- Job: one of two cross members, front and rear, that join the side plates of a desktop writing machine and carry its deck.
- Side plates: 438 mm apart. Each has two 5.5 mm holes per rail, one above the other, 40 mm apart and central on the rail's height.
- Feet seat to deck underside: 60 mm.
- Positions from the left end, all on the rail's centre line: deck screws at 7, 219 and 431; feet at 13 and 425; bottom cover screws at 49, 219 and 389.
- Depth, front to back: 30 mm at most, as a roller turns behind it.
- Load: half of machine and paper, 121 N, taken at mid-span between the feet.
- Dry office, frequent van transport.
- 600 a year.

Eight fixings along two faces, and a fixed height of 60 mm, point to slotted profile: nuts slide to each position and nothing is drilled along the length. Stock 20 x 60 aluminium profile with 6 mm slots fits the height exactly and stays inside the depth.

It is sawn to 438 mm, and this cut sets the distance between the side plates, so both ends must be square. The two outer cores lie 40 mm apart, in line with the plates' holes. They are tapped M5, 12 mm deep, at each end. The middle core stays plain.

Stiffness is ample. Even if the slots left only a fifth of the solid section's 360,000 mm⁴, 121 N over the 412 mm between feet would bend it 0.04 mm. The rail is anodised after tapping.

CAD program (CadQuery, mm):

```python
"""Base rail."""

import cadquery as cq

SPAN = 438  # between the side plates
PROFILE = 20
RAIL_CELLS = 3
CORE_D, END_TAP = 4.2, 12


def bar(half):
    """A bar along the rail; its section is half (u, v) and the mirror image of it."""
    points = half + [(-u, v) for u, v in half[::-1]]
    return cq.Workplane("YZ").polyline(points).close().extrude(SPAN)


cells = RAIL_CELLS

cores = [(0, (k - (cells - 1) / 2) * PROFILE) for k in range(cells)]
half = [(3.1, 11), (3.1, 8.2), (5.5, 8.2), (5.5, 6.6), (2.8, 3.9)]
void = [(2.8, -6.1), (6.2, -2.7), (8.2, -2.7), (8.2, 2.7), (6.2, 2.7), (2.8, 6.1)]

part = (
    cq.Workplane("YZ")
    .rect(PROFILE, PROFILE * cells)
    .extrude(SPAN)
    .edges("|X")
    .fillet(1.5)
)

slot = bar(half)
mouths = [(c, a) for c in cores for a in (90, -90)] + [(cores[-1], 0), (cores[0], 180)]
for (y, z), angle in mouths:
    part = part.cut(slot.rotate((0, 0, 0), (1, 0, 0), angle).translate((0, y, z)))

chamber = bar(void)
for _, z in cores[:-1]:
    part = part.cut(chamber.translate((0, 0, z + PROFILE / 2)))

part = part.cut(cq.Workplane("YZ").pushPoints(cores).circle(CORE_D / 2).extrude(SPAN))

for x in (0, SPAN - END_TAP):
    part = part.cut(
        cq.Workplane("YZ", origin=(x, 0, 0))
        .pushPoints([cores[0], cores[-1]])
        .circle(2.5)
        .extrude(END_TAP)
    )

result = part
```
